- Needed: 1,000 a year, one for each robot arm.
- It sits on the shoulder motor and turns both crank gears of a cycloidal reducer on the same axis.
- All heights count from the motor's mounting face. The shaft is 19 mm thick and ends at 35 mm, with an M5 thread in the end. A 6 mm wide key runs from 8.5 to 23.5 mm. The motor's spigot ends at 6 mm.
- The crank gears have 36 teeth of module 1.5, 20°, with a profile shift of −0.3. Their axes lie 36 mm to either side and their faces run from 51 to 59 mm.
- The reducer's body begins at 60 mm, with a 26 mm bore on the axis.
- Peak torque 10.6 N·m, reversing, at up to 3,230 rpm, in grease.

With 36 mm centres the pinion gets 12 teeth. So few would be undercut with a profile shift under 0.298, so it has +0.3, which the crank gears' −0.3 balances.

The root circle is only 15.2 mm, smaller than the motor shaft. The teeth therefore can't sit over the shaft and stand beyond its end, from 51 to 60 mm. A 30 mm sleeve holds the shaft and key. It tapers from 33 mm on and then steps down to a 14 mm neck, which gives the hob its run-out.

The neck is the thinnest section. With its 5.5 mm screw hole it sees about 20 MPa in torsion at peak. One long M5 screw passes through teeth and neck into the shaft, and its head stands in the reducer's bore.

Turned and hobbed from 16MnCr5, case-hardened for the reversing tooth load, with the bore ground to the shaft.

The part in CadQuery (millimetres):

```python
"""J2 pinion."""

import math
import cadquery as cq

LEAD = 0.5  # lead-in chamfer of seats and shaft ends
BACKLASH = 0.06
module, teeth, shift, width = 1.5, 12, 0.3, 9
tip = module * (teeth / 2 + 1 + shift)
root = tip - 2.25 * module


def polar(radius, angle):
    return radius * math.cos(math.radians(angle)), radius * math.sin(math.radians(angle))


def flank():
    """(radius, half angle) up one involute flank of 20 degrees."""
    pressure = math.radians(20)
    pitch = module * teeth / 2
    base = pitch * math.cos(pressure)
    half = (module * (math.pi / 2 + 2 * shift * math.tan(pressure)) - BACKLASH / 2) / (2 * pitch) + math.tan(pressure) - pressure
    low = max(base, root)
    radii = [low + (tip - low) * f for f in (0, 0.4, 1)]
    return [(r, math.degrees(half - math.tan(a := math.acos(base / r)) + a)) for r in radii]


def toothed(z):
    """The teeth of a spur gear from z up, with a tooth on +X."""
    (low, foot), (middle, waist), (top, crest) = flank()
    step = 360 / teeth
    outline = cq.Workplane("XY", origin=(0, 0, z)).moveTo(*polar(root, -foot))
    for k in range(teeth):
        a = k * step
        outline = (
            outline.lineTo(*polar(low, a - foot))
            .threePointArc(polar(middle, a - waist), polar(top, a - crest))
            .threePointArc(polar(top, a), polar(top, a + crest))
            .threePointArc(polar(middle, a + waist), polar(low, a + foot))
            .lineTo(*polar(root, a + foot))
            .threePointArc(polar(root, a + step / 2), polar(root, a + step - foot))
        )
    return outline.close().extrude(width)


PINION_START = 7
shaft, reach, key = 19, 35, 6
screw_hole = 5.5
teeth_from = 51
end = teeth_from + width
sleeve = round(1.6 * shaft)
neck = math.floor(2 * root - 0.2)
neck_from = reach + 2.5
blank = tip + 1

# A keyed sleeve, a cone and a neck for the hob to run out, and the teeth; one screw draws it onto the shaft's end.
profile = [
    (sleeve / 2 - LEAD, PINION_START),
    (sleeve / 2, PINION_START + LEAD),
    (sleeve / 2, neck_from - 0.15 * sleeve),
    (tip + 0.5, neck_from),
    (neck / 2, neck_from),
    (neck / 2, teeth_from),
    (blank, teeth_from),
    (blank, end - LEAD),
    (tip - LEAD, end),
    (screw_hole / 2 + LEAD, end),
    (screw_hole / 2, end - LEAD),
    (screw_hole / 2, reach),
    (shaft / 2, reach),
    (shaft / 2, PINION_START + LEAD),
    (shaft / 2 + LEAD, PINION_START),
]
body = cq.Workplane("XZ").polyline(profile).close().revolve(360, (0, 0, 0), (0, 1, 0))

tooth_gaps = (
    cq.Workplane("XY", origin=(0, 0, teeth_from))
    .circle(tip + 2)
    .extrude(width)
    .cut(toothed(teeth_from))
)

slot_depth = (sleeve - shaft) / 2 + 1
key_slot = (
    cq.Workplane("YZ", origin=(sleeve / 2 - slot_depth, 0, PINION_START))
    .slot2D(6 * key, key, 90)
    .extrude(slot_depth)
)

result = body.cut(tooth_gaps).cut(key_slot)
```
